A cylindrical sonar, 128 mm in diameter and 3.1 kg with its mast, stands upright through a foam boat and must lift out by hand. This part lines the hole and holds the sonar at any height. From the hull's underside, the hole is 140.4 mm wide up to 64 mm and 149 mm above that. A hand-latched band surrounds the part's top from 90 to 122 mm. It is bored 134 mm where it grips, over the upper 15 mm, and pulls tight with up to 500 N. Silty water fills the hole in use. The yearly number is 40.

Foam cannot be clamped against, so the liner has to spread the load into the hull and also flex onto the sonar. PVC does both, glues well and ignores water. Turned from thick tube, it needs no tool.

The lower body is 140 mm across. A 148 mm flange rests on the hole's step and carries the weight. Inside, the bore is 129 mm, so silt does not jam the sonar as it slides. Only a 12 mm land near the top closes to 128.1 mm, and a short flare above it guides the sonar in.

Eight slits, 6 mm wide and 30 mm deep, divide the top into fingers. Each bends only 0.05 mm before it grips; an unslit ring would resist the band. At 500 N the band presses with up to 2π x 500 = 3,100 N in all. With a friction of 0.2 that holds about 600 N, against 30 N of weight.

CAD program (CadQuery, mm):

```python
"""Well liner. It stands upright; the hull's underside is at z = 116."""

import cadquery as cq

LEAD_IN = 0.5
BOTTOM_Z = 116
WELL_D = 140
WELL_SEAT = 180
LINER_FLANGE, COLLET_D, COLLET_SLIT = 148, 134, (6, 30)
COLLET_FINGERS, COLLET_LAND, COLLET_PLAY, WELL_PLAY = 8, 12, 0.1, 1  # only the finger tips grip; play on the diameter
COLLAR_Z = (206, 238)
PROFILER_D = 128

R_OUT = PROFILER_D / 2
LAND_Z = COLLAR_Z[1] - 3 - COLLET_LAND
LINER_OUTSIDE = [(WELL_D / 2 - 1, BOTTOM_Z), (WELL_D / 2, BOTTOM_Z + 1), (WELL_D / 2, WELL_SEAT), (LINER_FLANGE / 2, WELL_SEAT), (LINER_FLANGE / 2, COLLAR_Z[0]), (COLLET_D / 2, COLLAR_Z[0]),
                 (COLLET_D / 2, COLLAR_Z[1] - LEAD_IN), (COLLET_D / 2 - LEAD_IN, COLLAR_Z[1])]
LINER_INSIDE = [(R_OUT + 1, COLLAR_Z[1]), (R_OUT + COLLET_PLAY / 2, COLLAR_Z[1] - 3), (R_OUT + COLLET_PLAY / 2, LAND_Z), (R_OUT + WELL_PLAY / 2, LAND_Z - 2), (R_OUT + WELL_PLAY / 2, BOTTOM_Z)]

liner = cq.Workplane("XZ").polyline(LINER_OUTSIDE + LINER_INSIDE).close().revolve(360, (0, 0, 0), (0, 1, 0))
slits = (
    cq.Workplane("XY", origin=(0, 0, COLLAR_Z[1]))
    .polarArray(R_OUT, 0, 360, COLLET_FINGERS)
    .rect(20, COLLET_SLIT[0])
    .extrude(-COLLET_SLIT[1])
)

result = liner.cut(slits)
```
